Holds the main ball bearing of a vacuum pump in its cartridge, from below. Heights are from the cartridge's shoulder, which is level with the bearing's lower face.
- Bearing: 8 × 19 × 6 mm, open. Only the outer ring, from Ø16 to Ø19 mm, may be touched.
- Above the bearing a 1.5 mm rubber cord, squeezed to 1.2 mm, pushes it down onto this part. The bearing's height must not depend on how hard a fitter tightens.
- Cartridge: aluminium, M22 × 1 thread from −5 to −1.5 mm, shoulder from Ø19.1 to Ø22.4 mm at 0.
- Oil nut: a cone on the spinning shaft, 12.8 mm across at its widest, 0.8 mm above the shoulder. It is taken out downward with this part in place.
- Oil felts start at −8 mm.
- Mineral oil, about 60 °C. 1,500 a year.

A threaded ring that stops on the cartridge's shoulder fixes the bearing's height by metal contact, whatever the torque. The rubber cord above then gets its full squeeze and no more.

The ring is turned from 303 stainless, with an M22 × 1 thread outside. At 4.5 mm high it engages 3 mm of the cartridge's thread, three turns, and its lower face stays 0.5 mm inside the thread's mouth, well clear of the felts.

The upper face is recessed by 0.5 mm inside Ø16.5 mm. It therefore touches the bearing only at its outer ring, on a band about 1.25 mm wide, and stays off the cage and balls.

The bore is 14 mm, so the 12.8 mm oil nut passes with 0.6 mm all round. A pin spanner turns it by two blind holes, 1.6 mm across and 2.5 mm deep, in the lower face.

The model, in OpenSCAD:

```openscad
// Bearing retainer, as fitted. z = 0 is its lower face, 4.5 mm below the cartridge's shoulder.

$fn = 96;

EDGE = 0.3;  // break on turned edges
RETAINER_D = 22;  // M22 x 1
RETAINER_H = 4.5;
RETAINER_BORE = 14;
RETAINER_PIN_R = 8.7;
RETAINER_PIN = [1.6, 2.5];  // diameter, depth
RECESS_D = 16.5;
RECESS_DEPTH = 0.5;
eps = 0.01;

// The ring, with its square outer corners broken.
module retainer() {
    ri = RETAINER_BORE / 2;
    ro = RETAINER_D / 2;
    floor_z = RETAINER_H - RECESS_DEPTH;
    rotate_extrude()
        polygon([
            [ri, EDGE],
            [ri + EDGE, 0],
            [ro - EDGE, 0],
            [ro, EDGE],
            [ro, RETAINER_H - EDGE],
            [ro - EDGE, RETAINER_H],
            [RECESS_D / 2, RETAINER_H],
            [RECESS_D / 2, floor_z],
            [ri + EDGE, floor_z],
            [ri, floor_z - EDGE]
        ]);
}

// The room of a blind hole with its drill point, from z = 0 upward.
module drilled(d, depth) {
    rotate_extrude()
        polygon([
            [0, -eps],
            [d / 2, -eps],
            [d / 2, depth],
            [0, depth + d / 2 * tan(20)]
        ]);
}

difference() {
    retainer();
    for (side = [-1, 1])
        translate([side * RETAINER_PIN_R, 0, 0])
            drilled(RETAINER_PIN[0], RETAINER_PIN[1]);
}
```
